If a pool cleaner's inlet clogs, suction in its hose connection climbs. This valve must then lift and let in pool water from the side, starting near 16 kPa. It slides on the hose's axis and the main flow passes through its middle, where at least 31 mm must stay open.

Heights in mm from the floor:
- Swivel below: top at 222, may rise by 0.3. Two lugs in the body's bore stop it there; they reach in to 35.6 across and up to 222.7.
- Body: guide bore from 38.2 across at 209 to 38.7 at 235, then widening to a seat 49 across at 248. Slots admit pool water just below the seat. Small windows from 225.5 to 236.5 must be closed while the valve is down.
- Room above the seat: 58 across, with a flat roof at 267.4 round the main flow's outlet, 36 across.
- Spring: 46 outside, 42.4 inside, pressing down with 13 N when 17 long, against the roof.

Lift must end at 4.5. Chlorinated water, 50,000 a year.

The main flow has to go through the valve, so it is a sleeve with a flange. The sleeve's bore is 33 mm or more. Outside it is 37.9 mm at the foot, about 0.3 mm a side clear of the guide, so grit does not lock it. It starts at 223, above the swivel's highest position and 0.3 mm above the lugs, and covers the body's windows.

The flange is 51 mm across and overlaps the 49 mm seat by 1 mm all round. Pool water acts between the sleeve and the seat's mean diameter of 50 mm, about 830 mm², and 13 N over that area is 16 kPa.

The flange is 2.4 mm thick, so the 17 mm spring just fills the space to the roof. A low ring inside the coil centres it. Three ribs rise to 4.5 mm below the roof and stop the lift there.

PP stands up well to pool water. It is injection moulded, parted at the flange.

The part in CadQuery (millimetres):

```python
"""Regulator valve."""

import math
import cadquery as cq

WALL = 2.4
BORE = 31
SWIVEL_D = 38
SWIVEL_TOP = 222
VALVE_SEAT_Z = 248
VALVE_TRAVEL = 4.5
VALVE_R = 25.5
VALVE_SPRING = dict(wire=1.8, outer=46, active_coils=2, free_length=42, fitted_length=17)  # 13 N on 830 mm2: opens at 16 kPa


def slope(degrees):
    return math.tan(math.radians(degrees))


def cap_roof():
    return VALVE_SEAT_Z + WALL + VALVE_SPRING["fitted_length"]


r, low, top = SWIVEL_D / 2, SWIVEL_TOP + 1, VALVE_SEAT_Z + WALL
part = (
    cq.Workplane("XZ")
    .polyline([(BORE / 2 + 1, low), (r - 0.05, low), (r + 0.2, VALVE_SEAT_Z), (VALVE_R, VALVE_SEAT_Z), (VALVE_R, top), (21, top),
               (20.9, top + 2.6), (BORE / 2 + 2.6, top + 2.6), (BORE / 2 + 1.3, VALVE_SEAT_Z + 1)])
    .close()
    .revolve(360, (0, 0, 0), (0, 1, 0))
)

start = VALVE_SEAT_Z + 1
height = cap_roof() - VALVE_TRAVEL - start
inset = height * slope(0.6)
pad = (
    cq.Workplane("XY", origin=((16.9 + 20) / 2, 0, start))
    .rect(20 - 16.9, 4)
    .workplane(offset=height)
    .rect(20 - 16.9 - 2 * inset, 4 - 2 * inset)
    .loft(ruled=True)
)
for k in range(3):
    part = part.union(pad.rotate((0, 0, 0), (0, 0, 1), 120 * k))

result = part
```
